Two equal pieces, one on each side, form the bones of the robot's forearm. With two arms that makes 400 a year. Distances run down from the elbow's axis; the parts they join are all 20 mm thick.

- Elbow block: M3 threads at 61 mm, 12 mm either side of the middle.
- Wrist servo: M2 threads on the middle line, at 165 and 179 mm.
- Wrist housing: M3 threads at 217 mm, 12.5 mm either side. Its round body starts at 222 mm.
- Between 188 and 215 mm, a stop pin and a 3 mm cable turn with the hand. The pin's tip sweeps a radius of 11 mm, 212 mm down.
- A cover encloses everything; its inside is an oval of at least 39 x 46 mm.

Forearm, hand and payload bend the pair with 3.1 N m at the elbow, and about 10 N of shear pass along it.

All three neighbours have parallel faces 20 mm apart, so each bone can be a flat strip. It is laser-cut from 2 mm aluminium, with no bends to hold in tolerance, and the same piece fits left, right and both arms.

It is 34 mm wide and 165.5 mm long, and ends 0.5 mm above the housing's round body. M3 holes are 3.4 mm and M2 holes 2.4 mm, which lets the servo settle between the two strips.

The pin's tip reaches 1 mm into the strip's thickness. A window of 16 x 27 mm, centred 201.5 mm down, lets pin and cable pass. A slot of 72 x 16 mm opens the upper half.

Strength isn't critical. The strips' middles are 22 mm apart, so 3.1 N m pull one with 141 N: 4 MPa on the 18 x 2 mm beside the slot. The shear bends those edges with 5 x 36 = 180 N mm on 12 mm³, another 15 MPa. Yield is about 160.

The model, in CadQuery:

```python
"""Forearm link."""

import cadquery as cq

CLEAR = {2: 2.4, 2.5: 2.9, 3: 3.4, 4: 4.5, 5: 5.5, 6: 6.6, 10: 11}
SMALL = dict(l=32, w=20, h=26, end=10, rows=(0, 14), pitch=14, screw=2)
SHEET = 2
BLOCK = (20, 32, 28)
BLOCK_HOLES = (-12, 12)
BLOCK_SIDE_Z = -61
WRIST_SERVO_Z = -185
WRIST_HOUSING = (38, -222, -242)
TENON_HOLES = (-12.5, 12.5)
LINK_WINDOW = (16, 27, -201.5)
WRIST_LUG_Z = -214

WRIST_SERVO_HOLES = [(0, WRIST_SERVO_Z + SMALL["h"] / 2 + k * SMALL["pitch"] / 2) for k in (-1, 1)]
TENON_SCREW_Z = WRIST_LUG_Z - 3
FOREARM_LINK_HOLES = [(y, BLOCK_SIDE_Z) for y in BLOCK_HOLES] + [(y, TENON_SCREW_Z) for y in TENON_HOLES]

top, end = BLOCK_SIDE_Z + 5, WRIST_HOUSING[1] + 0.5

# the hand's cable and the stop pin sweep past here as the wrist turns
window = (
    cq.Workplane("XY")
    .moveTo(0, LINK_WINDOW[2])
    .rect(*LINK_WINDOW[:2])
    .extrude(SHEET)
    .edges("|Z")
    .fillet(4)
)

link = (
    cq.Workplane("XY")
    .moveTo(0, (top + end) / 2)
    .rect(BLOCK[1] + 2, top - end)
    .extrude(SHEET)
    .edges("|Z")
    .fillet(4)
    .cut(window)
)

link = (
    link.moveTo(0, (top + WRIST_SERVO_Z + SMALL["h"]) / 2 - 5)
    .slot2D(72, 16, 90)
    .cutBlind(SHEET)
    .pushPoints(FOREARM_LINK_HOLES)
    .circle(CLEAR[3] / 2)
    .cutBlind(SHEET)
    .pushPoints(WRIST_SERVO_HOLES)
    .circle(CLEAR[2] / 2)
    .cutBlind(SHEET)
)

result = link
```
